We need the plate that closes the top of a wood stove's firebox, carries the flue and forms the visible top. Measure from the firebox's front face and centre line.

- The walls below it: front plate 0 to 5 mm, back plate 467 to 472 mm, outer side faces at ±303 mm. The joint must be gas-tight.
- A flue collar, 153 mm bore and 159 mm outside, stands on it, centred 356 mm back. The 6 in pipe that slides into the collar must stop at the plate. Three screws through the collar hold the pipe, one at the back and the others 120 degrees to either side.
- Side panels reach ±325.5 mm and end 13 mm below it. Cover them.
- A sheet hood stands on it, 624 mm wide, from 227 to 488 mm back.
- A rear shield's inner face is at 519 mm. Leave 25 mm or more in front of it for rising air.

Kettle and pipe together weigh 300 N. Flue gas heats the underside. 3,000 a year.

The plate must seal, stay flat when hot and carry 300 N. I use 8 mm S235, laser cut, folded once and painted after welding. A 100 mm strip across the 462 mm span sees 300 x 462 / 4 / 1,067 = 32 MPa, so load leaves plenty in hand.

It is 686 mm wide. That covers the side panels by 17.5 mm each side and leaves a 40 mm overhang, so the side seams can be fillet welds from below. The rear edge is at 488 mm, where the hood ends, which leaves 31 mm for rising air.

The front edge is bent down 25 degrees over 41 mm, which stiffens it. The inner radius is 12 mm, one and a half thicknesses.

The flue hole is 138 mm, smaller than the collar's bore, so a 7.5 mm ledge stops the pipe. Three 12 mm notches are cut in it, one below each of the collar's screws.

CAD program (OpenSCAD, mm):

```openscad
// Top plate. The notched ledge inside the collar stops the pipe.

$fn = 96;

TOP_T = 8;
TOP_W = 686;
TOP_REAR = 488;
TOP_BEND_Y = -9;
TOP_LIP = 41;
TOP_DROP = 25;
TOP_R = 15;
FLUE_Y = 356;
LEDGE_D = 138;
FLUE_SCREWS = [90, 210, 330];

BEND_STEPS = 8;
eps = 0.01;

// The point that lies length away from point, at angle.
function reach(point, length, angle) = point + length * [cos(angle), sin(angle)];

knee = [TOP_BEND_Y, TOP_T];
lip = reach(knee, TOP_LIP, 180 + TOP_DROP);
bend_centre = knee + 2.5 * TOP_T * [tan(TOP_DROP / 2), -1];

// Folded sheet, with an inner bend radius of 1.5 * TOP_T
module sheet() {
    rotate([90, 0, 90])
        linear_extrude(TOP_W, center = true)
            polygon([
                [TOP_REAR, TOP_T],
                for (i = [0 : BEND_STEPS])
                    reach(bend_centre, 2.5 * TOP_T, 90 + TOP_DROP * i / BEND_STEPS),
                lip,
                reach(lip, TOP_T, 270 + TOP_DROP),
                for (i = [BEND_STEPS : -1 : 0])
                    reach(bend_centre, 1.5 * TOP_T, 90 + TOP_DROP * i / BEND_STEPS),
                [TOP_REAR, 0]
            ]);
}

// Rounds off a +x +y corner of the sheet, with the origin on its upper face
module corner_cutter() {
    translate([-TOP_R, -TOP_R, -TOP_T - eps])
        linear_extrude(TOP_T + 2 * eps)
            difference() {
                square(TOP_R + eps);
                circle(TOP_R);
            }
}

module top() {
    difference() {
        sheet();

        // The edges that run through the thickness of the sheet
        for (side = [0, 1])
            mirror([side, 0, 0]) {
                translate([TOP_W / 2, TOP_REAR, TOP_T])
                    corner_cutter();
                translate([TOP_W / 2, lip[0], lip[1]])
                    rotate([TOP_DROP, 0, 0])
                        mirror([0, 1, 0])
                            corner_cutter();
            }
    }
}

// Flue opening, notched at the screws
module opening() {
    translate([0, FLUE_Y, -eps])
        linear_extrude(TOP_T + 2 * eps) {
            circle(d = LEDGE_D, $fn = 192);
            for (angle = FLUE_SCREWS)
                rotate(angle)
                    translate([LEDGE_D / 2, 0])
                        offset(r = 2)
                            offset(delta = -2)
                                square(12, center = true);
        }
}

difference() {
    top();
    opening();
}
```
